Each side of a painting robot's forearm is open for its belts and motors. One design of cover must close both sides.

Take the wrist's bend axis as the origin, x toward the tool, z out from the rim.

- Rim outline: 98 mm wide, from x = −293 with 36 mm corners to a round end of 49 mm radius about the origin. The rim is 6 mm wide.
- Nine M4 threads, 9 mm deep: at x = −259, −164 and −69 with y = ±40, and on a 40 mm radius at 0° and ±46°.
- Gasket: 0.8 mm when squeezed.
- Belt pulleys up to Ø32 stand 12.4 mm above the gasket, at x = 0 and at x = −114 or −172.5.
- 0.15 bar inside; paint mist and thinner outside.
- The gasket may stick. 800 a year.

The pulleys set the height. Inside, the crown rises to 17 mm, which leaves 4.6 mm over their ends. With a 4 mm wall the cover is 21 mm high.

At 800 a year I sand-cast it in A356, mill the sealing face, drill and paint. The outline and the screw pattern are symmetrical about x, so one piece fits either side. The edge curves over 24 mm into a nearly flat top, and that top is still wide enough over the Ø32 pulleys.

Pressure lifts it with 0.032 m² × 15 kPa = 480 N, about 53 N on each screw. The screws sit in bosses that reach down to the sealing face, with 6 mm of metal under each head.

Since the gasket may stick, a tenth boss near the rear has a blind M4 thread for a screwed-in handle. Being blind, it opens no leak.

The model, in CadQuery:

```python
"""Forearm cover."""

import math
import cadquery as cq


def polar(r, angle, centre=(0, 0)):
    return centre[0] + r * math.cos(math.radians(angle)), centre[1] + r * math.sin(math.radians(angle))


DRAFT = 1.5
POINT_ANGLE = 140
COVER_BEAD = 4
COVER_STEP = 1.5
COVER_HEIGHT = 21
COVER_EDGE = 24
COVER_WALL = 4
SCREW_CLEAR = 4.5
SCREW_SEAT = 6
COUNTERBORE = 10
PULL_SEAT_D, PULL_SEAT = 7, 11
PULL_THREAD, PULL_PITCH, PULL_DEPTH = 4, 0.7, 6
FORE_R = 49
FORE_REAR = 293
FORE_CORNER = 36
FORE_SCREWS = [*((x, y) for x in (-259, -164, -69) for y in (-40, 40)), *(polar(40, a) for a in (-46, 0, 46))]
FORE_PULL = (-248, 40)  # blind thread for a handle


def slope(length, angle=DRAFT):
    return length * math.tan(math.radians(angle))


def fore_outline(inset, z=0):
    r, rear, corner = FORE_R - inset, inset - FORE_REAR, FORE_CORNER - inset
    x, y = rear + corner, r - corner
    return (
        cq.Workplane("XY", origin=(0, 0, z))
        .moveTo(0, r)
        .lineTo(x, r)
        .threePointArc(polar(corner, 135, (x, y)), (rear, y))
        .lineTo(rear, -y)
        .threePointArc(polar(corner, 225, (x, -y)), (x, -r))
        .lineTo(0, -r)
        .threePointArc((r, 0), (0, r))
        .close()
    )


def crown(inset, edge, start, top):
    """A pillow over an outline, its edge a quarter ellipse."""
    angles = [math.radians(a) for a in (0, 18, 36, 54, 70, 84)]
    rise = (top - start) / math.sin(angles[-1])
    sections = [
        fore_outline(
            inset + edge * (1 - math.cos(a)) + slope(rise * math.sin(a), 2 * DRAFT),
            start + rise * math.sin(a),
        ).val()
        for a in angles
    ]
    return cq.Workplane(obj=cq.Solid.makeLoft(sections))


def cover_room():
    room = crown(COVER_STEP + COVER_WALL + 1, COVER_EDGE - COVER_WALL, -COVER_BEAD, COVER_HEIGHT - COVER_WALL)
    r = COUNTERBORE / 2 + 3
    for x, y in [*FORE_SCREWS, FORE_PULL]:
        boss = cq.Solid.makeCone(
            r - slope(2 * COVER_BEAD, 2 * DRAFT),
            r + slope(COVER_HEIGHT, 2 * DRAFT),
            COVER_HEIGHT + 2 * COVER_BEAD,
            cq.Vector(x, y, -2 * COVER_BEAD),
        )
        room = room.cut(boss)
    return room


def cover_skin():
    bead = fore_outline(0).extrude(COVER_BEAD, taper=DRAFT).faces(">Z").edges().fillet(1)
    return bead.union(crown(COVER_STEP, COVER_EDGE, COVER_BEAD - 1, COVER_HEIGHT))


def handle_hole():
    """The handle's seat and tapped hole, drilled deeper than the thread."""
    seat, thread = PULL_SEAT_D / 2, PULL_THREAD / 2
    r = (PULL_THREAD - PULL_PITCH) / 2
    deeper = PULL_DEPTH + 2 * PULL_PITCH
    tip = r / math.tan(math.radians(POINT_ANGLE / 2))
    top = COVER_HEIGHT - PULL_SEAT
    return (
        cq.Workplane("XZ", origin=(*FORE_PULL, PULL_SEAT))
        .polyline([
            (0, top), (seat, top), (seat, 0), (thread, 0), (thread, -PULL_DEPTH),
            (r, -PULL_DEPTH), (r, -deeper), (0, -deeper - tip),
        ])
        .close()
        .revolve(360, (0, 0, 0), (0, 1, 0))
    )


cover = cover_skin().cut(cover_room())
cover = (
    cover.copyWorkplane(cq.Workplane("XY", origin=(0, 0, COVER_HEIGHT)))
    .pushPoints(FORE_SCREWS)
    .cboreHole(SCREW_CLEAR, COUNTERBORE, COVER_HEIGHT - SCREW_SEAT)
)
result = cover.cut(handle_hole())
```
